Under the worktop of a solvent cleaning machine, an opening 730 mm wide between two posts and 197 mm high under the top rail needs a removable cover in full view of the operator. It is held at two tabs, 24 x 24 mm with M5 threads, that stand directly behind it, 2.2 mm behind the frame's front, with their threads 11 mm in from each post and 98 mm below the rail; it carries a flat nameplate of 230 x 70 mm, and a fixed bar crosses behind it from 185 to 188 mm below the rail, starting 6 mm behind the frame's front, with a second leg that hangs from its rear to 215 mm below the rail, 21 mm behind that front. Oily hands and solvent drips have to wipe off, a person may lean on its middle with 100 N, and 20 are made a year.

The cover is held only at its two ends, so its stiffness must come from its own shape.

It is 1.2 mm sheet, 727 x 194 mm, which leaves 1.5 mm beside each post. The top and bottom edges are folded back 18 mm over the full length. They raise the second moment of area from 28 to about 3,800 mm⁴, and 100 N at the middle of 708 mm then bends the cover about 1 mm along its length. The lower fold passes 5.8 mm under the fixed bar and ends 2 mm in front of its hanging leg, so the cover comes straight off forward.

The short sides have no folds, because the tabs lie directly behind the face there. Two 6 mm holes give the M5 screws 0.5 mm of play all round for tabs that are welded a little out of place. The face is otherwise plain, which leaves a flat seat for the nameplate.

I chose 304, laser cut, folded and polished. It has no paint for solvent to attack, and oil wipes off.

CAD program (OpenSCAD, mm):

```openscad
// Middle fascia: the cover, drawn lying face up. The origin is the middle of its outer face, 98 mm below the rail;
// y points up on the machine, and the folds point to -z, into the machine.

$fn = 96;

WIDTH = 1800;
RAIL = 40;
POST_W = 50;
POST_L = 1170;
FOOT_H = 20;
SILL_Z = FOOT_H + RAIL;
HEAD_Z = SILL_Z + POST_L;
POST_X = [POST_W / 2, 495, 1275, WIDTH - POST_W / 2];
BAY_W = [for (i = [0 : len(POST_X) - 2]) POST_X[i + 1] - POST_X[i] - POST_W];
PANEL_T = 1.2;
PANEL_EDGE = 20;
PANEL_GAP = 1.5;
SCREW_INSET = 11;
FASCIA_Z = 1034;
FASCIA_H = HEAD_Z - FASCIA_Z - 2;
eps = 0.01;

// Round holes from z0 to z1.
module bore(d, z0, z1, places = [[0, 0]]) {
    for (p = places)
        translate([p[0], p[1], z0 - eps])
            cylinder(d = d, h = z1 - z0 + 2 * eps);
}

// Rectangle from low to high, with its two upper corners rounded.
module round_top(width, low, high, radius) {
    hull() {
        for (side = [-1, 1])
            translate([side * (width / 2 - radius), high - radius])
                circle(radius);
        translate([-width / 2, low])
            square([width, high - radius - low]);
    }
}

// Section of a sheet with both edges folded down from a face on z = 0. The inside radius is t.
module folded(width, depth, t) {
    difference() {
        round_top(width, -depth, 0, 2 * t);
        round_top(width - 2 * t, -depth - eps, -t, t);
    }
}

function panel_screws(bay, heights) =
    [for (side = [-1, 1], z = heights) [side * (bay / 2 - SCREW_INSET), z]];

// The sides stay flat where the frame's tabs lie behind the face.
module screwed_panel(bay, height, heights) {
    t = PANEL_T;
    width = bay - 2 * PANEL_GAP;
    difference() {
        rotate([90, 0, 90])
            linear_extrude(width, center = true)
                folded(height, PANEL_EDGE - 2, t);
        bore(6, -t, 0, panel_screws(bay, heights));
    }
}

screwed_panel(BAY_W[1], FASCIA_H, [0]);
```
